- Foot of a mast inside the upper body of a mobile robot. It lies on a flat deck and spreads the mast's load to the frame below.
- Datum: on the deck above the drive axle, y to the tail.
- Frame threads, M6 from above: (±105, −160 and −75).
- Four mast posts, 20 mm square, each with an M6 thread in its lower end: (±150, −186.5 and −146).
- The deck has a 14 mm hole at each of these eight places. The posts' screws come from below, and their heads stand in these holes.
- A cable collar on the deck has a foot 170 × 70 mm, centred at y = −138.
- The body's rear cover leans forward, 86 degrees from level. Its inner face meets the deck at y = −33. Two M5 screws must hold it at x = ±120, 23 mm up.
- Load: a knock of 100 N sideways, 300 mm above the deck.
- Room inside the cover: 480 mm wide. Dry. Two a year.

The posts stand 45 mm outside the frame's threads, so something flat and stiff must bridge that step. I choose 4 mm aluminium 5052, laser-cut, with a single fold.

The sheet is 340 mm wide, which carries each post's full foot, and runs from y = −205 back to the cover. There it folds up to 37 mm above the deck at the cover's own 86 degrees. The flange lies flat behind the cover and holds two clinch nuts for M5, so no separate brackets are needed.

A knock of 100 N at 300 mm height gives 30 N m, or about 100 N on each pair of posts, 300 mm apart. Over the 45 mm step that is 4.5 N m, about 11 MPa across the plate at the frame screws.

The opening for the cables is 173 × 73 mm, 1.5 mm clear of the collar's foot all round. All eight M6 screws pass through 6.6 mm holes.

The part in CadQuery (millimetres):

```python
"""Tier plate. Here z is measured from the floor; the brief's datum, on the deck, is at z = 295."""

from math import cos, radians, sin, tan
import cadquery as cq

SIDES = (1, -1)  # left, right
CLEAR = {3: 3.4, 4: 4.5, 5: 5.5, 6: 6.6, 8: 9, 16: 16.2}  # holes for screws
CLINCH_HOLE = {4: 5.4, 5: 6.4}  # self-clinching nuts
DECK_Z = 295
TRUNK_Y, TRUNK_SIZE = -138, (156, 56)  # cable way between the tiers
COLLAR_FOOT = 7
UPPER_SKIN = 1.2
TOP_Z = 605
HOOD_EDGE_Y = -122
HOOD_SLOPE = 62
HOOD_KNEE_Z = 457
HOOD_BACK = 86
FOOT_X, FOOT_Z = 120, 318
RAIL_X = 105
TIER_SCREWS = [(s * RAIL_X, y) for s in SIDES for y in (-160, -75)]
MAST_T = 4
POST_X = 150
POST_Y = (-186.5, -146)
TIER_HALF, TIER_FRONT, TIER_FLANGE_TOP = 170, -205, 332


def sind(angle):
    return sin(radians(angle))


def cosd(angle):
    return cos(radians(angle))


def tand(angle):
    return tan(radians(angle))


HOOD_KNEE_Y = HOOD_EDGE_Y + (TOP_Z - HOOD_KNEE_Z) / tand(HOOD_SLOPE)


def round_trunk(by):
    """The trunk's outline, this much larger all round, cut through the plate's thickness."""
    return (
        cq.Workplane("XY", origin=(0, TRUNK_Y, DECK_Z))
        .rect(*[size + 2 * by for size in TRUNK_SIZE])
        .extrude(MAST_T)
        .edges("|Z")
        .fillet(10 + by)
    )


def back_y(z, inset=0):
    """Where the hood's back, moved inwards by the inset, is at this height."""
    return HOOD_KNEE_Y + (HOOD_KNEE_Z - z) / tand(HOOD_BACK) - inset / sind(HOOD_BACK)


def on_back(z, inset=0):
    """The plane on the hood's back that faces outwards."""
    way = cq.Vector(0, sind(HOOD_BACK), cosd(HOOD_BACK))
    return cq.Plane(cq.Vector(0, back_y(z), z) - way * inset, (1, 0, 0), way)


inner = UPPER_SKIN + MAST_T
outer_bend = (back_y(DECK_Z, UPPER_SKIN), DECK_Z)
inner_bend = (back_y(DECK_Z + MAST_T, inner), DECK_Z + MAST_T)
outer_top, inner_top = (on_back(TIER_FLANGE_TOP, inset).origin for inset in (UPPER_SKIN, inner))

# bent sheet
plate = (
    cq.Workplane("YZ")
    .polyline([
        (TIER_FRONT, DECK_Z),
        outer_bend,
        (outer_top.y, outer_top.z),
        (inner_top.y, inner_top.z),
        inner_bend,
        (TIER_FRONT, DECK_Z + MAST_T),
    ])
    .close()
    .extrude(TIER_HALF, both=True)
)
plate = plate.edges(cq.selectors.NearestToPointSelector((0, *outer_bend))).fillet(2 * MAST_T)
plate = plate.edges(cq.selectors.NearestToPointSelector((0, *inner_bend))).fillet(MAST_T)

# cable way and screw holes
plate = plate.cut(round_trunk(COLLAR_FOOT + 1.5))
plate = plate.cut(
    cq.Workplane("XY", origin=(0, 0, DECK_Z))
    .pushPoints(TIER_SCREWS + [(s * POST_X, y) for s in SIDES for y in POST_Y])
    .circle(CLEAR[6] / 2)
    .extrude(MAST_T)
)

# clinch nuts in the flange
plate = plate.cut(
    cq.Workplane(on_back(FOOT_Z))
    .pushPoints([(s * FOOT_X, 0) for s in SIDES])
    .circle(CLINCH_HOLE[5] / 2)
    .extrude(-6)
)

result = plate
```
